Lower half of a satellite receiver's case on top of a drone's mast. Datum: the mast's top end.

- Mast: laminate tube, 9 mm outside, 7 mm bore. A 1.6 mm lead comes up through it. One wall has a 2.1 mm hole for a 2 mm pin, 3.5 mm below the datum.
- Receiver: a disc 40 mm across and 3 mm thick, with a 20 mm square antenna on top. It lies level and central.
- Lid: its rim ends 6 mm above the datum, 62 mm outside, with a recess 59.3 mm wide and 1.7 mm deep. Three bosses, 5 mm thick, end 4.5 mm above the datum on a 24 mm radius, evenly spaced. Each has a 1.7 mm hole.
- The case must not turn on the mast, as the receiver also holds a compass.
- Rain from above and the side; radio signals must pass.
- 100 a year.

Radio must pass and only 100 are needed, so I print a nylon dish and paint it.

The mast enters a 9.1 mm bore, 7 mm deep, and stops against the 2 mm floor. A 6 mm hole there lets the lead through. A 2.1 mm cross hole takes a pin that stops the case turning. The neck is hexagonal outside, 17 mm across its flats.

The receiver lies on a flat 43 mm across. From there the dish widens to the lid's 62 mm. Inside the joint, a lip rises 1.5 mm into the lid's recess with 0.15 mm of play, so side rain meets a step.

Three screws go in from below, which leaves the top without holes. Their pads meet the lid's bosses, and stay 0.7 mm clear of the receiver's edge. The heads sit in 4.6 mm recesses.

The part in FreeCAD (millimetres):

```python
"""Puck base: the lower half of the receiver's case. The datum, the mast's top end, is at z = 451."""

import math
import FreeCAD as App
import Part
from FreeCAD import Vector

CLEAR = {2: 2.4, 2.5: 2.9, 3: 3.4, 4: 4.5}  # clearance holes
KEY_HOLE = 2.1
MAST_KEYS = (390, 447.5)
MAST_Z = (385, 451)
PUCK_Z, PUCK_NECK, PUCK_NECK_Z = 457, 17, (444, 451)
PUCK_SCREWS, PUCK_SCREW_Z, PUCK_BOSS_Z = [(24 * math.cos(math.radians(a)), 24 * math.sin(math.radians(a))) for a in (90, 210, 330)], 453.8, 455.5
PUCK_BASE_PROFILE = [(4.55, 444), (8, 444), (8, 451), (22, 451.5), (29, 454), (31, PUCK_Z), (29.5, PUCK_Z), (29.5, 458.5), (28.3, 458.5), (28, 455.5),
                     (21.5, 453.2), (21.5, 453), (3, 453), (3, 451), (4.55, 451)]
X, Z = Vector(1, 0, 0), Vector(0, 0, 1)


def rods(d, span, at):
    """Upright cylinders over a span of z, one at each (x, y)."""
    return [Part.makeCylinder(d / 2, span[1] - span[0], Vector(x, y, span[0]), Z) for x, y in at]


def turned(profile):
    """Revolves (radius, z) about the Z axis."""
    points = [Vector(r, 0, z) for r, z in profile]
    face = Part.Face(Part.makePolygon(points + points[:1]))
    return face.revolve(Vector(0, 0, 0), Z, 360)


def hexagon(across, span):
    """A hexagonal prism, by its width across flats, with a corner on +x."""
    radius = across / 2 / math.cos(math.radians(30))
    points = [Vector(radius * math.cos(math.radians(a)), radius * math.sin(math.radians(a)), span[0]) for a in range(0, 360, 60)]
    return Part.Face(Part.makePolygon(points + points[:1])).extrude(Z * (span[1] - span[0]))


base = hexagon(PUCK_NECK, PUCK_NECK_Z)
base = base.cut(rods(PUCK_NECK - 2, PUCK_NECK_Z, [(0, 0)])[0])
base = base.fuse(turned(PUCK_BASE_PROFILE)).removeSplitter()
base = base.cut(Part.makeCylinder(KEY_HOLE / 2, PUCK_NECK, Vector(0, 0, MAST_KEYS[1]), X))
base = base.fuse(rods(6.6, (PUCK_SCREW_Z - 1, PUCK_BOSS_Z), PUCK_SCREWS)).removeSplitter()
base = base.cut(rods(CLEAR[2], (PUCK_SCREW_Z, PUCK_BOSS_Z), PUCK_SCREWS))
base = base.cut(rods(4.6, (MAST_Z[1], PUCK_SCREW_Z), PUCK_SCREWS))

result = base.removeSplitter()
Part.show(result)
```
